The left half of this V-twin crank sends the engine's torque to the primary drive: 1,000 N·m at each firing peak. Measuring outward from the cylinders' plane, it meets:

- a 42.40 mm crankpin, 55.56 mm off the shaft axis, ending at 51, in a joint that must hold 2,500 N·m;
- a 64 mm thrust washer round that pin, at 24;
- rod shanks reaching 8 mm, and big ends sweeping 70 mm round the pin;
- a loose main thrust washer, 37.5 mm bore and 1.52 mm thick, just inboard of a bearing race with a 32 mm bore at 57.7–80.7;
- a 32 mm bore seal spacer and outer thrust washer, 80.7–105;
- an output hub to ANSI B92.1, 1 1/4 in, 29 teeth, 30°, with an M14 bolt; the shaft ends at 167.

A sensor reads the rim: 32 places, two missing, with the middle of their gap 101.25° ahead of the crankpin as the crank turns. Balance half the reciprocating mass. Inertia is at least 0.025 kg·m², in a 235 mm chamber. Yearly need: 40,000.

Torque enters at the pin and leaves at the spline, so I keep the path in one 42CrMo4 forging, quenched and tempered before machining. The shaft is then induction hardened and ground.

The pin hole is 42.22 mm, 0.18 mm under the pin, and 27 mm long. A 210 mm rim gives the inertia. The counterweight stops 10.5 mm from the plane, 2.5 mm clear of the shanks.

A 36 mm collar, 1.7 mm high, sits between the boss and the race. The 1.52 mm washer therefore floats with 0.18 mm of play instead of being clamped.

The spline is hobbed. Its cutter runs out in a 28.1 mm cove with 8 mm radii, where 1,000 N·m gives 230 MPa of shear. The M14 hole stops short of the cove, which stays solid.

Slots 12.7 mm wide and 7.5 mm deep leave 30 sensor teeth. One long slot replaces the two missing teeth, and the slots' floors are rounded at the root.

CAD program (CadQuery, mm):

```python
"""Drive flywheel."""

import math
import cadquery as cq

STROKE = 4.375 * 25.4
THROW = STROKE / 2
CHAMFER = 0.5
WHEEL_D, TIP_Z = 210, 167
FACE_D, FACE_Z = 193, 51  # turned outer face
BAND_D, BAND_Z, RIM_Z = 196, 49.5, 46  # bevel round the face, left as forged
BOSS_D, BOSS_FILLET, SHAFT_FILLET = 50, 2.5, 0.8
PIN_D = 42.4
PIN_HOLE_D = PIN_D - 0.18  # heavy press fit: holds 3300 N m at a friction of 0.16
BORE_D = 32  # of the inner races
RACE_FIT = 0.02  # press fit, m5
SEAT_D = BORE_D + RACE_FIT
RELIEF = 0.3
RELIEF_W = 3
BACK_Z = 31  # inner face, where the dies part
PAD_D, PAD_Z = 68, 24  # thrust pad round the pin
WEIGHT_R, WEIGHT_Z, WEIGHT_ANGLE = 96, 10.5, 150  # balances all rotating and half the reciprocating mass
WEIGHT_CLEAR = 72  # radius about the pin, kept clear for the big ends
WEIGHT_CORNER, WEIGHT_DRAFT = 16, 15
BALANCE_D, BALANCE_R, BALANCE_ANGLES = 16, 72, (145, 180, 215)  # drillings in the counterweight
BALANCE_DEPTH = 9  # on average: the balancing machine sets each one
WHEEL_EDGE = 3
WHEEL_FILLET = 5
PAD_STOCK = 2
CENTRE_W = 1
CENTRE_DEPTH = CENTRE_W / math.tan(math.radians(30))  # the shaft ends in a 60 degree centre, for grinding and truing
SHOULDER_Z = 56
COLLAR_D, COLLAR_H, COLLAR_FILLET = 36, 1.7, 0.5  # the main thrust washer floats on it
COLLAR_Z = SHOULDER_Z + COLLAR_H
SPACER_D, SPACER_Z = BORE_D - 0.02, 105  # g6, for the engine's seal spacer and the outer washer that takes the other thrust
SPLINE_MODULE, SPLINE_TEETH, SPLINE_ANGLE = 25.4 / 24, 29, 30  # 1 1/4 in output spline, ANSI B92.1, 24/48 pitch, side fit
SPLINE_Z, SPLINE_PLAY = 115, 0.09  # the play comes off each tooth's thickness
SPLINE_D = SPLINE_MODULE * (SPLINE_TEETH + 1)
SPLINE_ROOT_D = 28.25  # hobbed 0.16 deeper than a rolled root
COVE_D, COVE_Z, COVE_FILLET, COVE_RAMP = 28.1, 111, 8, 25  # the hob runs out in a smooth cove at the spline's root
DRIVE_THREAD, DRIVE_DRILL, DRIVE_THREAD_DEPTH, DRIVE_DRILL_DEPTH = 14, 12, 30, 42  # ISO M14
SENSOR_PLACES, SENSOR_MISSING, SENSOR_GAP_AT = 32, 2, 90
SENSOR_SLOT, SENSOR_ROOT_R, SENSOR_Z, SENSOR_FILLET = 12.7, 97.5, 37, 0.762
SENSOR_STEP = 360 / SENSOR_PLACES
SENSOR_SLOT_R = SENSOR_ROOT_R + SENSOR_SLOT / 2
RACE_W = 23


def polar(radius, angle):
    return radius * math.cos(math.radians(angle)), radius * math.sin(math.radians(angle))


def turned(points):
    """A solid of revolution about Z from (radius, z) corners; a third number rounds that corner."""
    corners = [p[:2] for p in points]
    section = cq.Sketch().polygon([*corners, corners[0]])
    for r, z, radius in (p for p in points if len(p) == 3):
        section = section.reset().vertices(cq.selectors.NearestToPointSelector((r, z, 0))).fillet(radius)
    return cq.Workplane("XZ").placeSketch(section.reset()).revolve(360, (0, 0, 0), (0, 1, 0))


def drill_point(d):
    return d / 2 / math.tan(math.radians(59))


def inner_side():
    """Counterweight and thrust pad as forged, on a thin slice of the wheel."""
    draft = math.tan(math.radians(WEIGHT_DRAFT))
    sector = [(0, 0), *[polar(2 * WEIGHT_R, 180 + k * WEIGHT_ANGLE / 2) for k in (-1, 0, 1)], (0, 0)]
    weight = (
        cq.Sketch()
        .circle(WEIGHT_R)
        .polygon(sector, mode="i")
        .push([(THROW, 0)])
        .circle(WEIGHT_CLEAR, mode="s")
        .reset()
        .vertices()
        .fillet(WEIGHT_CORNER)
        .reset()
    )
    root = weight.wires().val()
    tip = root.offset2D(-(BACK_Z - WEIGHT_Z) * draft, "intersection")[0]
    forged = cq.Solid.makeLoft(
        [root.moved(cq.Location((0, 0, BACK_Z))), tip.moved(cq.Location((0, 0, WEIGHT_Z)))], True
    )
    reach = WEIGHT_R + 1
    side = (
        cq.Workplane(obj=forged)
        .faces("<Z")
        .edges()
        .fillet(WHEEL_EDGE)
        .union(cq.Workplane("XY", origin=(0, 0, BACK_Z)).circle(WEIGHT_R + WHEEL_FILLET).extrude(1))
        .edges(cq.selectors.BoxSelector((-reach, -reach, BACK_Z - 0.1), (reach, reach, BACK_Z + 0.1), boundingbox=True))
        .fillet(WHEEL_FILLET)
    )
    foot = PAD_D / 2 + (BACK_Z - PAD_Z) * draft
    pad = turned([(0, PAD_Z - PAD_STOCK), (PAD_D / 2 - PAD_STOCK * draft, PAD_Z - PAD_STOCK, PAD_STOCK),
                  (foot, BACK_Z, WHEEL_FILLET), (foot + WHEEL_FILLET, BACK_Z), (foot + WHEEL_FILLET, BACK_Z + 1), (0, BACK_Z + 1)])
    return side.union(pad.translate((THROW, 0, 0)))


def face_profile(shoulder):
    """From the rim over the turned face to the top of the boss."""
    return [(WHEEL_D / 2, RIM_Z), (BAND_D / 2, BAND_Z), (FACE_D / 2, FACE_Z), (BOSS_D / 2, FACE_Z, BOSS_FILLET),
            (BOSS_D / 2, shoulder - CHAMFER), (BOSS_D / 2 - CHAMFER, shoulder)]


def relieved(radius, shoulder):
    """The start of a ground seat, undercut at its shoulder."""
    return [(radius - RELIEF, shoulder, SHAFT_FILLET), (radius - RELIEF, shoulder + RELIEF_W / 2), (radius, shoulder + RELIEF_W)]


def drive_shaft(spline_d=SPLINE_D):
    """From the boss to the tip, before the spline is cut."""
    seat, collar, spacer, cove, spline = SEAT_D / 2, COLLAR_D / 2, SPACER_D / 2, COVE_D / 2, spline_d / 2
    ramp = (spline - cove) / math.tan(math.radians(COVE_RAMP))
    return [(collar, SHOULDER_Z, COLLAR_FILLET), (collar, COLLAR_Z), *relieved(seat, COLLAR_Z), (seat, COLLAR_Z + RACE_W - CHAMFER),
            (spacer, COLLAR_Z + RACE_W), (spacer, SPACER_Z), (cove, COVE_Z, COVE_FILLET), (cove, SPLINE_Z, COVE_FILLET),
            (spline, SPLINE_Z + ramp), (spline, TIP_Z - (spline - cove)), (cove, TIP_Z)]


def flywheel(shoulder, shaft):
    """Disc, shaft, counterweight, thrust pad, pin hole and balance drillings."""
    wheel = turned([(0, BACK_Z), (WHEEL_D / 2 - CHAMFER, BACK_Z), (WHEEL_D / 2, BACK_Z + CHAMFER), *face_profile(shoulder), *shaft, (0, TIP_Z)])
    wheel = wheel.union(inner_side())
    pin_hole = turned([(0, PAD_Z - PAD_STOCK), (PAD_D / 2 + 1, PAD_Z - PAD_STOCK), (PAD_D / 2 + 1, PAD_Z),
                       (PIN_HOLE_D / 2 + CHAMFER, PAD_Z), (PIN_HOLE_D / 2, PAD_Z + CHAMFER),
                       (PIN_HOLE_D / 2, PAD_Z + FACE_Z), (0, PAD_Z + FACE_Z)])
    wheel = wheel.cut(pin_hole.translate((THROW, 0, 0)))
    drilling = turned([(0, 0), (BALANCE_D / 2, 0), (BALANCE_D / 2, BALANCE_DEPTH), (0, BALANCE_DEPTH + drill_point(BALANCE_D))])
    for angle in BALANCE_ANGLES:
        wheel = wheel.cut(drilling.translate((*polar(BALANCE_R, angle), WEIGHT_Z)))
    return wheel


def spline_gap():
    """The space between two involute teeth, about +x."""
    pressure = math.radians(SPLINE_ANGLE)
    base = SPLINE_MODULE * SPLINE_TEETH / 2 * math.cos(pressure)
    radii = (SPLINE_ROOT_D / 2, SPLINE_MODULE * SPLINE_TEETH / 2, SPLINE_D / 2 + CHAMFER / 2)
    rolls = [math.acos(base / r) for r in radii]
    space = (math.pi / 2 + SPLINE_PLAY / SPLINE_MODULE) / SPLINE_TEETH
    halves = [math.degrees(space + math.tan(a) - a - math.tan(pressure) + pressure) for a in rolls]
    left, right = [[polar(r, side * h) for r, h in zip(radii, halves)] for side in (1, -1)]
    return (
        cq.Workplane("XY", origin=(0, 0, SPLINE_Z))
        .moveTo(*right[0])
        .threePointArc(right[1], right[2])
        .lineTo(*left[2])
        .threePointArc(left[1], left[0])
        .close()
        .extrude(TIP_Z - SPLINE_Z)
    )


def sensor_slots():
    """The slots between the sensor teeth, and the reference gap where two teeth are missing."""
    count, gap_end = SENSOR_PLACES - SENSOR_MISSING - 1, SENSOR_GAP_AT + SENSOR_MISSING * SENSOR_STEP
    slot = (
        cq.Workplane("XY", origin=(SENSOR_SLOT_R + SENSOR_SLOT / 2, 0, SENSOR_Z))
        .slot2D(2 * SENSOR_SLOT, SENSOR_SLOT)
        .extrude(FACE_Z - SENSOR_Z)
        .faces("<Z")
        .edges()
        .fillet(SENSOR_FILLET)
        .val()
    )
    outer_r, gap_mid = SENSOR_ROOT_R + SENSOR_SLOT, (SENSOR_GAP_AT + gap_end) / 2
    gap = (
        cq.Workplane("XY", origin=(0, 0, SENSOR_Z))
        .moveTo(*polar(SENSOR_ROOT_R, SENSOR_GAP_AT))
        .threePointArc(polar(SENSOR_ROOT_R, gap_mid), polar(SENSOR_ROOT_R, gap_end))
        .tangentArcPoint(polar(outer_r, gap_end), relative=False)
        .threePointArc(polar(outer_r, gap_mid), polar(outer_r, SENSOR_GAP_AT))
        .tangentArcPoint(polar(SENSOR_ROOT_R, SENSOR_GAP_AT), relative=False)
        .close()
        .extrude(FACE_Z - SENSOR_Z)
        .faces("<Z")
        .edges()
        .fillet(SENSOR_FILLET)
    )
    return (
        cq.Workplane("XY")
        .polarArray(0, gap_end + SENSOR_STEP, SENSOR_STEP, count, fill=False)
        .eachpoint(lambda loc: slot.moved(loc))
        .add(gap)
    )


wheel = flywheel(SHOULDER_Z, drive_shaft())
tooth_gap = spline_gap().val()
wheel = wheel.cut(
    cq.Workplane("XY").polarArray(0, 0, 360, SPLINE_TEETH).eachpoint(lambda loc: tooth_gap.moved(loc))
)
wheel = wheel.cut(sensor_slots())
floor, thread_end = TIP_Z - DRIVE_DRILL_DEPTH, TIP_Z - DRIVE_THREAD_DEPTH
wheel = wheel.cut(
    turned([(0, floor), (DRIVE_DRILL / 2, floor + drill_point(DRIVE_DRILL)), (DRIVE_DRILL / 2, thread_end), (DRIVE_THREAD / 2, thread_end),
            (DRIVE_THREAD / 2, TIP_Z - CENTRE_DEPTH), (DRIVE_THREAD / 2 + CENTRE_W, TIP_Z), (0, TIP_Z)])
)

result = wheel
```
